The plate closes the drive end of a generator and holds its main bearing. Lengths are from its joint face on the shell, positive outward; radii from the shaft axis.

- Shell bore 344 H7, entered by 4 mm.
- Bearing 150 x 35 mm, from -20 to +15. Bearing caps with 149.9 mm spigots seat at +18 and -24, on four M8 bolts at radius 86. The outer cap, 200 mm across, seals on a 185 x 2 O-ring.
- Nine M12 tie bolts at radius 183, 40° apart, one on top, up to 48 kN each. The five upper heads, 26 wide and 12 high, may not stand out past +18. A steel cheek lies on that face under the other four.
- M12 drain plug at radius 170, at the bottom.
- Coil ends reach to -5.5 between radii 135 and 162.
- Radial load 6 kN, at up to 145 °C.
- It must lift half of 125 kg, and come off its tight spigot in service.
- 300 a year.

At 300 a year a wooden pattern beats a steel die, so the plate is sand cast in A356, then turned. Spigot and bearing seat are cut in one holding, which keeps the rotor central.

The disc is 426 mm across and 18 thick, with a hub of 96 mm radius reaching 24 mm inward to surround the bearing. Between hub and rim, pockets 7 mm deep leave an 11 mm wall, with a 12 mm rib in line with each bolt. They open inward, so the outside stays flat.

The five upper holes are counterbored 28 mm wide and 12 deep. The 6 mm floor rests on the shell, and 48 kN under a 26 mm flange makes 124 MPa. That load comes with the plate at 145 °C, where the heat-treated casting yields at some 140 MPa, not at the 165 it has cold, so the floor holds with about a tenth to spare.

The top rib widens to 42 mm and carries a boss for a blind M10 eye bolt thread. Three M10 holes between the tie bolts take jacking screws that push on the shell. A groove in the bearing seat holds an O-ring against creep of the outer ring.

The part in build123d (millimetres):

```python
"""Drive plate."""

from math import cos, radians, sin, tan
from build123d import *

HOUSING_LENGTH = 226
PLATE_D = 426
DRIVE_RIM = 18
PLATE_EDGE = 1
DRIVE_JOINT = HOUSING_LENGTH / 2
LEAD_IN = 1
BROKEN = 0.5
RIBS = 9
RIB_PITCH = 360 / RIBS
TOP = 90
HOUSING_BORE = 344
BOLT_R = 183
BOLT_D = 12
BOLT_HOLE = 13.5
COUNTERBORE_D, COUNTERBORE_DEPTH = 28, BOLT_D
BOLT_ANGLES = [TOP + k * RIB_PITCH for k in range(-2, RIBS - 2)]
UPPER_BOLTS, CRADLE_BOLTS = BOLT_ANGLES[:5], BOLT_ANGLES[5:]
DRIVE_BEARING = (70, 150, 35, 95.6)  # ISO 15 size 6314, located
DRIVE_BEARING_X = 93
SEAT_PLAY = 0.02
CREEP_GROOVE = (2.5, 4)
CAST_STOCK, CAST_FILLET, CAST_EDGE, DRAFT = 4, 3, 1.5, 5
SPIGOT_LENGTH, SPIGOT_WALL, SPIGOT_PLAY = 4, 6, 0.04  # H7/h6
DRIVE_HUB_R, DRIVE_HUB_IN = 96, -24
POCKET_R, POCKET_DEPTH, POCKET_RIB, POCKET_CORNER = (106, 158), 7, 12, 10
DRAIN_R = 170
DRAIN_ANGLE = TOP + 180
DRAIN_D = 12
EYE_D, EYE_CORE, EYE_TAPPED, EYE_DRILLED = 10, 8.5, 19.5, 22  # DIN 580 M10
EYE_R, EYE_BOSS_D, EYE_BOSS_LENGTH, EYE_LAND = 117, 24, 28, 42
JACKS = 3
JACK_D = 10
JACK_ANGLES = [TOP - RIB_PITCH / 2 + k * 360 / JACKS for k in range(JACKS)]
OUTER_CAP_D = 200
CAP_BOLTS, CAP_BOLT_R, CAP_BOLT_START = 4, 86, 45
CAP_BOLT_HOLE = 9
CAP_RING_BORE = 185
CAP_GROOVE = (1.5, 2.8)
HANGING = (Align.CENTER, Align.CENTER, Align.MAX)


def polar(r, angle, z=0):
    return Vector(r * cos(radians(angle)), r * sin(radians(angle)), z)


def radius_of(point):
    return Vector(point.X, point.Y).length


def half_section(points):
    """The outline of a round piece: (r, z), or (r, z, radius) at a rounded corner."""
    with BuildSketch(Plane.XZ) as outline:
        with BuildLine():
            Polyline(*[corner[:2] for corner in points], close=True)
        make_face()
        for r, z, radius in [corner for corner in points if len(corner) == 3]:
            fillet(outline.vertices().sort_by_distance((r, z))[0], radius)
    return outline.sketch


def drill_point(d):
    return d / 2 / tan(radians(59))


def tapped_hole(d, tapped, core, drilled):
    """The room of a blind thread below z = 0, with its drill's point."""
    with BuildPart() as room:
        revolve(half_section([(0, 0), (d / 2, 0), (d / 2, -tapped), (core / 2, -tapped),
                              (core / 2, -drilled), (0, -drilled - drill_point(core))]), Axis.Z)
    return room.part


def lean(height):
    """How far a cast wall of that height leans."""
    return abs(height) * tan(radians(DRAFT))


def cast_rim(back, way):
    """(r, z) of a plate's rim and spigot as cast, from its back over the parting; way points into the machine."""
    face, tip = way * CAST_STOCK, way * (SPIGOT_LENGTH + CAST_STOCK)
    rim, outside, inside = PLATE_D / 2 + CAST_STOCK, HOUSING_BORE / 2 + CAST_STOCK, HOUSING_BORE / 2 - SPIGOT_WALL
    widest = rim + lean(back - face)
    return [(widest - lean(back / 2), back), (widest, back / 2), (rim, face), (outside + SPIGOT_LENGTH, face, CAST_FILLET),
            (outside, tip), (inside + lean(CAST_STOCK), tip), (inside - lean(SPIGOT_LENGTH), 0, CAST_FILLET)]


def turned_rim(back, way):
    """The same as turned: edge, rim, joint face and spigot."""
    rim, r, tip = PLATE_D / 2, (HOUSING_BORE - SPIGOT_PLAY) / 2, way * SPIGOT_LENGTH
    return [(rim - PLATE_EDGE, back), (rim, back + way * PLATE_EDGE), (rim, -way * BROKEN), (rim - BROKEN, 0),
            (r, 0), (r, tip - way * BROKEN), (r - BROKEN, tip)]


def pockets(radii, ribs, depth):
    """The hollows between a plate's ribs, which are given as angle: width."""
    with BuildPart() as hollows:
        with BuildSketch() as outline:
            Circle(radii[1])
            Circle(radii[0], mode=Mode.SUBTRACT)
            for angle, width in ribs.items():
                Rectangle(PLATE_D, width, rotation=angle, align=(Align.MIN, Align.CENTER), mode=Mode.SUBTRACT)
            fillet(outline.vertices(), POCKET_CORNER)
        extrude(amount=depth, taper=DRAFT)
        fillet(hollows.edges().group_by(Axis.Z)[-1], CAST_FILLET)
    return hollows.part


def level_edges(edges, z, radii):
    """Those edges that lie at the height z, between two radii."""
    level = edges.filter_by_position(Axis.Z, z - 0.01, z + 0.01)
    return level.filter_by(lambda edge: radii[0] - 1 < radius_of(edge @ 0.5) < radii[1] + 1)


def drive_disc(section):
    """The drive plate's body, with a rib under each tie bolt. The top rib is wider, and carries the lifting point's boss."""
    ribs, boss = {a: EYE_LAND if a == TOP else POCKET_RIB for a in BOLT_ANGLES}, EYE_BOSS_LENGTH - DRIVE_RIM
    with BuildPart() as disc:
        revolve(half_section(section), Axis.Z)
        add(pockets(POCKET_R, ribs, POCKET_DEPTH), mode=Mode.SUBTRACT)
        fillet(level_edges(disc.edges(), 0, POCKET_R), CAST_EDGE)
        with Locations(polar(EYE_R, TOP)):
            Cone(EYE_BOSS_D / 2, EYE_BOSS_D / 2 + lean(boss), boss, align=HANGING)
        fillet(disc.edges(Select.LAST).filter_by(GeomType.CIRCLE).sort_by(SortBy.RADIUS)[-1], CAST_FILLET)
    return disc.part


def creep_seat(bearing, z):
    """(r, z) of the groove for the O-ring that keeps a bearing from creeping in its warm aluminium seat."""
    mouth, floor = bearing[1] / 2 - LEAD_IN, bearing[1] / 2 + CREEP_GROOVE[0]
    return [(r, z + side * CREEP_GROOVE[1] / 2) for r, side in ((mouth, -1), (floor, -1), (floor, 1), (mouth, 1))]


DRIVE_CREEP_X = DRIVE_BEARING_X + DRIVE_BEARING[2] / 2
DRIVE_CREEP_SEAT = creep_seat(DRIVE_BEARING, DRIVE_CREEP_X - DRIVE_JOINT)
DRIVE_SEAT_R = (DRIVE_BEARING[1] + SEAT_PLAY) / 2
DRIVE_SEAT = [(DRIVE_SEAT_R + LEAD_IN, DRIVE_HUB_IN), (DRIVE_SEAT_R, DRIVE_HUB_IN + LEAD_IN),
              (DRIVE_SEAT_R, DRIVE_RIM - BROKEN), (DRIVE_SEAT_R + BROKEN, DRIVE_RIM)]


def cap_groove(bore, face, way):
    """(r, z) of the groove for the O-ring under a cap; way points into the plate."""
    inside, outside, floor = bore / 2, bore / 2 + CAP_GROOVE[1], face + way * CAP_GROOVE[0]
    return [(inside, floor), (outside, floor), (outside, face - way), (inside, face - way)]


with BuildPart() as plate:
    add(drive_disc([
        *DRIVE_SEAT, *turned_rim(DRIVE_RIM, -1), (HOUSING_BORE / 2 - SPIGOT_WALL, -SPIGOT_LENGTH),
        cast_rim(DRIVE_RIM, -1)[-1], (DRIVE_HUB_R + lean(DRIVE_HUB_IN), 0, CAST_FILLET), (DRIVE_HUB_R, DRIVE_HUB_IN)]))
    revolve(half_section(DRIVE_CREEP_SEAT), Axis.Z, mode=Mode.SUBTRACT)
    revolve(half_section(cap_groove(CAP_RING_BORE, DRIVE_RIM, -1)), Axis.Z, mode=Mode.SUBTRACT)
    with Locations([polar(BOLT_R, a, DRIVE_RIM) for a in UPPER_BOLTS]):
        CounterBoreHole(BOLT_HOLE / 2, COUNTERBORE_D / 2, COUNTERBORE_DEPTH)
    with Locations([polar(BOLT_R, a) for a in CRADLE_BOLTS]):
        Hole(BOLT_HOLE / 2)
    with PolarLocations(CAP_BOLT_R, CAP_BOLTS, CAP_BOLT_START):
        Hole(CAP_BOLT_HOLE / 2)
    with Locations([polar(BOLT_R, a) for a in JACK_ANGLES]):
        Hole(JACK_D / 2)
    with Locations(polar(DRAIN_R, DRAIN_ANGLE)):
        Hole(DRAIN_D / 2)
    with Locations(polar(EYE_R, TOP, DRIVE_RIM)):
        add(tapped_hole(EYE_D, EYE_TAPPED, EYE_CORE, EYE_DRILLED), mode=Mode.SUBTRACT)
    chamfer(level_edges(plate.edges(), DRIVE_RIM, (OUTER_CAP_D / 2, BOLT_R + COUNTERBORE_D / 2)), BROKEN)

result = plate.part
```
